- Brings up to 230 V of bias to the conductive coating of an earpiece's film, all round, at far below a milliampere.
- Also sets the distance from film to electrode, which must be 0.3 mm.
- Datum: centre of the film; angles from x.
- Film: free over 42 mm, clamped outside that.
- Electrode: 39 mm across, level with the insulating face that presses on this piece; 300 V of signal.
- Four M2 insulating screws at radius 23.5, at 45° and every 90°, clamp the stack. The pressure must pass straight through under them.
- Lead: soldered at radius 25.3, at -90°, in a well 4 mm wide. This is done before the film is near.
- Room: 27.5 mm radius.
- Nothing may scratch a film 4 µm thick. Up to 95% humidity.
- Make 480 a year.

One piece does two jobs, contact and spacer, so its thickness is the gap: 0.3 mm. Brass C260 comes in sheet of that size, conducts, solders well and doesn't rust. It is laser cut and then polished, because a burr would cut the film or lift the ring.

The ring runs from 42 to 46 mm. The bore matches the film's free edge and stays 1.5 mm clear of the electrode's rim.

Ears 6 mm wide surround the four screws, with 2.2 mm holes. Without them the screws would straddle the ring's outer edge, bend the laminate and upset the gap.

A tag 3 mm wide reaches out to 26.8 mm, with a 1 mm eye at 25.3 mm for the lead. It is part of the ring, so the only joint lies outside the clamped area, and the ring can be soldered loose and laid in afterwards.

The model, in CadQuery:

```python
"""Contact ring. It lies loose on the film's coating until the capsule is screwed shut, so its lead is soldered away from the film."""

import cadquery as cq

BOLT_HOLE = 2.2
BOLT_R = 23.5  # radius of the circle of screws that clamp the stack
GAP = 0.3  # film to electrode, and so the ring's thickness
RING_D, RING_BORE, EAR_D = 46, 42, 6
TAG_W = 3
TAG_END = 26.8
TAG_EYE = 1
EYE_R = TAG_END - TAG_W / 2

ears = (
    cq.Workplane("XY")
    .polarArray(BOLT_R - EAR_D / 2, 45, 360, 4)
    .slot2D(2 * EAR_D, EAR_D)
    .extrude(GAP)
)
bolt_holes = (
    cq.Workplane("XY")
    .polarArray(BOLT_R, 45, 360, 4)
    .circle(BOLT_HOLE / 2)
    .extrude(GAP)
)
tag = (
    cq.Workplane("XY")
    .center(0, -TAG_END / 2)
    .rect(TAG_W, TAG_END)
    .extrude(GAP)
)
eye = cq.Workplane("XY").center(0, -EYE_R).circle(TAG_EYE / 2).extrude(GAP)
bore = cq.Workplane("XY").circle(RING_BORE / 2).extrude(GAP)

result = (
    cq.Workplane("XY")
    .circle(RING_D / 2)
    .extrude(GAP)
    .union(ears)
    .union(tag)
    .cut(bolt_holes)
    .cut(eye)
    .cut(bore)
)
```
